Outermost of three nested gear wheels in a robot's elbow. It drives a hollow reducer's input sleeve, and a second shaft spins inside it. Positions are from the sleeve's end face; "behind" is the motor side.

- Sleeve: 88 mm outside, 62 mm bore, 28 deep, with four M5 threads, 11 deep, on a 75 mm circle.
- Pinion: 24 teeth, module 2, 20°, axis 93 mm away, teeth from 7 to 23 behind.
- The inner shaft runs in two 40 x 52 x 7 ball bearings, at 15 to 22 behind and 9 to 16 in front, with a 40 x 52 x 7 lip seal at 19 to 26 in front. This wheel holds all three.
- Stems of neighbouring pinions come to 74 mm from the axis.
- No grease may pass between wheel and sleeve.
- Screws are reached from behind only.
- 44 N m peak, 960 rpm; 300 a year.

A centre distance of 93 mm less the pinion's 24 leaves a 69 mm pitch radius: 69 teeth, 142 mm over the tips, and 3 mm clear of the neighbouring stems. The tooth force is only 44 / 0.069 = 0.64 kN, so a 14 mm face is plenty.

Wheel and bearing carrier are one piece. A spigot just under 62 mm enters the sleeve for 26 mm and centres the wheel. The bore is 52.02 mm at both ends for bearings and seal, with a 48 mm land between that both bearings stop against.

An O-ring groove in the spigot closes the joint to the sleeve. I place it over the land, where 5 mm of wall is left under it; over a bearing seat it would be 3.

Four M5 screws hold by friction: 4 × 10 kN × 0.12 × 37.5 mm = 180 N m. Their heads are sunk 5.5 mm from behind. The wheel is turned and hobbed in 16MnCr5 and case-hardened, and its seats are ground afterwards.

CAD program (CadQuery, mm):

```python
"""J4 wheel. The sleeve's end face lies at z = 88, and behind is toward -z."""

import math
import cadquery as cq

LEAD_IN = 0.5
PLAY = 0.04  # in a ground or bored hub, and of every pilot: H7/h6
SLIDING = 0.02  # of a bearing's outer ring, G6: it is bonded in a steel seat, so that only the inner ring's fit takes from its C3 clearance
GROOVE_DEPTH = 2
GROOVE_WIDTH = 3.4
CLEAR = {3: 3.4, 4: 4.5, 5: 5.5, 6: 6.6, 8: 9, 10: 11, 12: 13.5, 16: 17.5, 20: 22}
COUNTERBORE = {3: 6.5, 4: 8, 5: 10, 6: 11, 8: 15, 10: 18, 12: 20, 16: 26}
MODULE, PRESSURE_ANGLE = 2, 20  # all gears
BACKLASH = 0.05  # off each tooth, for the quench: the teeth are hardened, but not ground


def sin(angle):
    return math.sin(math.radians(angle))


def cos(angle):
    return math.cos(math.radians(angle))


def tan(angle):
    return math.tan(math.radians(angle))


def spigot_for(seat):
    return seat - PLAY


WRIST_TEETH = {4: (24, 69), 5: (29, 64), 6: (34, 59)}  # stepped, so that each pinion slides past the wheels behind its own


def involute(angle):
    return math.degrees(tan(angle)) - angle


def tooth_half_angle(teeth, radius):
    """Half the angle that a tooth fills at that radius."""
    thickness = math.pi * MODULE / 2 - BACKLASH
    pitch_r = MODULE * teeth / 2
    base_r = pitch_r * cos(PRESSURE_ANGLE)
    return math.degrees(thickness / (2 * pitch_r)) + involute(PRESSURE_ANGLE) - involute(math.degrees(math.acos(min(base_r / radius, 1))))


def tip_d(teeth):
    return MODULE * (teeth + 2)


def tooth_gaps(teeth, span):
    """The gaps between teeth."""
    pitch_r = MODULE * teeth / 2
    root, tip = pitch_r - 1.25 * MODULE, pitch_r + MODULE
    flank = []
    for r in (root, (root + tip) / 2, tip):
        angle = 180 / teeth - tooth_half_angle(teeth, r)
        flank.append((r * cos(angle), r * sin(angle)))
    (x0, y0), (x1, y1), (x2, y2) = flank
    gap = (
        cq.Workplane("XY", origin=(0, 0, span[0]))
        .moveTo(x0, y0)
        .threePointArc((x1, y1), (x2, y2))
        .lineTo(tip + 1, y2)
        .lineTo(tip + 1, -y2)
        .lineTo(x2, -y2)
        .threePointArc((x1, -y1), (x0, -y0))
        .close()
        .extrude(span[1] - span[0])
    )
    return cq.Compound.makeCompound(
        [gap.rotate((0, 0, 0), (0, 0, 1), (k + 0.5) * 360 / teeth).val() for k in range(teeth)]
    )


WHEEL_SPANS = {4: (66, 80), 5: (45, 59), 6: (24, 38)}  # the teeth of the three nested wheels, along z; 4 is this one
J4_SLEEVE_D, J4_SLEEVE_AT, J4_WHEEL_SPIGOT, J4_WHEEL_END, J4_WHEEL_BOLTS_D = 78, 88, 62, 114, 75
OUTER_PAIR_AT = (WHEEL_SPANS[4][0], 97)
J4_WHEEL_O_RING, J4_WHEEL_SEAL_Z, J4_WHEEL_SUNK = J4_WHEEL_SPIGOT - 2 * GROOVE_DEPTH, 94, 5.5

start, teeth_end = WHEEL_SPANS[4]
tip_r = tip_d(WRIST_TEETH[4][1]) / 2
flange_r = (J4_SLEEVE_D + 10) / 2
spigot_r = spigot_for(J4_WHEEL_SPIGOT) / 2
groove_r = J4_WHEEL_O_RING / 2
seat_r = (52 + SLIDING) / 2
bore_r = 48 / 2

# The half section (radius, z)
section = [
    (seat_r + LEAD_IN, start),
    (tip_r - LEAD_IN, start),
    (tip_r, start + LEAD_IN),
    (tip_r, teeth_end - LEAD_IN),
    (tip_r - LEAD_IN, teeth_end),
    (flange_r, teeth_end),
    (flange_r, J4_SLEEVE_AT - LEAD_IN),
    (flange_r - LEAD_IN, J4_SLEEVE_AT),
    (spigot_r, J4_SLEEVE_AT),
    (spigot_r, J4_WHEEL_SEAL_Z - GROOVE_WIDTH / 2),
    (groove_r, J4_WHEEL_SEAL_Z - GROOVE_WIDTH / 2),
    (groove_r, J4_WHEEL_SEAL_Z + GROOVE_WIDTH / 2),
    (spigot_r, J4_WHEEL_SEAL_Z + GROOVE_WIDTH / 2),
    (spigot_r, J4_WHEEL_END - LEAD_IN),
    (spigot_r - LEAD_IN, J4_WHEEL_END),
    (seat_r + LEAD_IN, J4_WHEEL_END),
    (seat_r, J4_WHEEL_END - LEAD_IN),
    (seat_r, OUTER_PAIR_AT[1]),
    (bore_r, OUTER_PAIR_AT[1]),
    (bore_r, OUTER_PAIR_AT[0] + 7),
    (seat_r, OUTER_PAIR_AT[0] + 7),
    (seat_r, start + LEAD_IN),
]

result = (
    cq.Workplane("XZ")
    .polyline(section)
    .close()
    .revolve(360, (0, 0, 0), (0, 1, 0))
    .cut(tooth_gaps(WRIST_TEETH[4][1], WHEEL_SPANS[4]))
    # screw holes
    .faces("<Z")
    .workplane(origin=(0, 0, start))
    .polarArray(J4_WHEEL_BOLTS_D / 2, 45, 360, 4)
    .cboreHole(CLEAR[5], COUNTERBORE[5], J4_WHEEL_SUNK)
)
```
